An air nipper's cylinder needs a rear closure that also carries the tool and lets air in. The datum is the cylinder's rear face.
- Cylinder: 45 mm outside. Its mouth is 42.4 mm smooth for 4 mm, then M42 × 1 to a depth of 10 mm. Joint tightened with 35 N m.
- Seal: O-ring 40 × 1.5 mm in the smooth mouth.
- Piston at rest: a 37 mm shoulder stops 10 mm inside the datum; a 27 mm boss on it reaches 7.3 mm farther back.
- Host: flat plate on the rear face, two M5 screws 30 mm apart; or a clamp round the cylinder, leaving the rear free.
- Air: Rc1/8 hose fitting, usable with either mounting; an unused opening is closed by a 7 mm long taper plug that must not touch the plate: the sunk type, whose R1/8 thread reaches its gauge diameter only at the top face.
- Pressure 0.6 MPa. Nothing may stand outside 45 mm diameter, save the hose fitting when a plate covers the rear.
- 1,000 a year.

Two mountings call for two Rc1/8 ports: one in the side for when a plate covers the rear, and one in the rear for clamp mounting. They meet inside, so either can be plugged.

The cap is turned from 6061-T6 at both ends, then milled, tapped and anodised. Its 10 mm spigot carries a short 42.3 mm pilot, a groove that squeezes the O-ring by 20%, and the M42 × 1 thread. The spigot's end stops the piston. A 29 mm hollow, 9 mm deep, clears the piston's boss by 1 mm all round and 1.7 mm at the end, and gives the air an area to start on.

Flats 36 mm apart and 15 mm long take the tightening torque. The M5 holes lie at 45° to them. Turned toward a flat they would leave 18 − 15 − 2.5 = 0.5 mm of wall; here about 5 mm remains. They also clear the side port.

The part in build123d (millimetres):

```python
"""Cap. Origin on the shoulder that meets the body; the side port faces -Y."""

from build123d import *

EDGE = 0.3  # edge break and small lead-in
BODY_D = 45
CAP_L = 20
CAP_THREAD_D, CAP_PITCH = 42, 1  # M42 x 1, tightened on its shoulder with 35 N m
SPIGOT_L = 10
FLATS_W, FLATS_L, FLATS_R = 36, 15, 1.5
FLATS_ANGLE = 15  # the side port stands this far off the middle between the flats
CAP_CHAMFER = 1.5
PORT_D = 9.728
PORT_DRILL, PORT_MOUTH_D, SIDE_PORT_X = 8.6, 11, 10
PORT_THREAD_L, SIDE_PORT_DEPTH = 10, 11.5
PASSAGE_D = 5
MOUNT_D, MOUNT_PITCH, MOUNT_SPAN, MOUNT_THREAD_L = 5, 0.8, 30, 12  # 2 x M5 for the robot's chuck plate
MOUNT_ANGLE = FLATS_ANGLE + 45
MOUNT_DEPTH = 15  # tap drill
PILOT_D, PILOT_L = 42.3, 1.4
CAP_RING_D = 40
CAP_GROOVE_W = 2.1
CHAMBER_D, CHAMBER_L = 29, 9  # hollow of the spigot
DRILL_POINT = 140

thread, groove_x = CAP_THREAD_D / 2, -PILOT_L - CAP_GROOVE_W
with BuildPart() as cap:
    with BuildSketch():
        Polygon(
            (CAP_L, PORT_DRILL / 2), (CAP_L, BODY_D / 2 - CAP_CHAMFER), (CAP_L - CAP_CHAMFER, BODY_D / 2),
            (EDGE, BODY_D / 2), (0, BODY_D / 2 - EDGE), (0, PILOT_D / 2), (-PILOT_L, PILOT_D / 2),
            (-PILOT_L, CAP_RING_D / 2), (groove_x, CAP_RING_D / 2), (groove_x, thread),
            (CAP_PITCH - SPIGOT_L, thread), (-SPIGOT_L, thread - CAP_PITCH),
            (-SPIGOT_L, CHAMBER_D / 2 + EDGE), (EDGE - SPIGOT_L, CHAMBER_D / 2),
            (CHAMBER_L - SPIGOT_L, CHAMBER_D / 2), (CHAMBER_L - SPIGOT_L, PORT_DRILL / 2), align=None)
    revolve(axis=Axis.X)
    # Spanner flats
    with BuildSketch(Plane.XZ.rotated((FLATS_ANGLE, 0, 0))):
        with Locations((CAP_L, (FLATS_W + FLATS_L) / 2), (CAP_L, -(FLATS_W + FLATS_L) / 2)):
            RectangleRounded(2 * FLATS_L, FLATS_L, FLATS_R)
    extrude(amount=BODY_D / 2, both=True, mode=Mode.SUBTRACT)
    # Rear port and mounting holes
    with Locations(Plane.YZ.offset(CAP_L)):
        CounterSinkHole(PORT_D / 2, PORT_MOUTH_D / 2, PORT_THREAD_L, 90)
        with PolarLocations(MOUNT_SPAN / 2, 2, MOUNT_ANGLE):
            CounterSinkHole(MOUNT_D / 2, MOUNT_D / 2 + EDGE, MOUNT_THREAD_L, 90)
            Hole((MOUNT_D - MOUNT_PITCH) / 2, MOUNT_DEPTH)
    # Side port and its passage to the middle
    with Locations(Plane.XZ.offset(BODY_D / 2) * Pos(SIDE_PORT_X, 0)):
        CounterSinkHole(PORT_D / 2, PORT_MOUTH_D / 2, PORT_THREAD_L, 90)
        Hole(PORT_DRILL / 2, SIDE_PORT_DEPTH)
        with Locations((0, 0, -SIDE_PORT_DEPTH)):
            CounterSinkHole(PASSAGE_D / 2, PORT_DRILL / 2, BODY_D / 2 - SIDE_PORT_DEPTH, DRILL_POINT)

result = cap.part
```
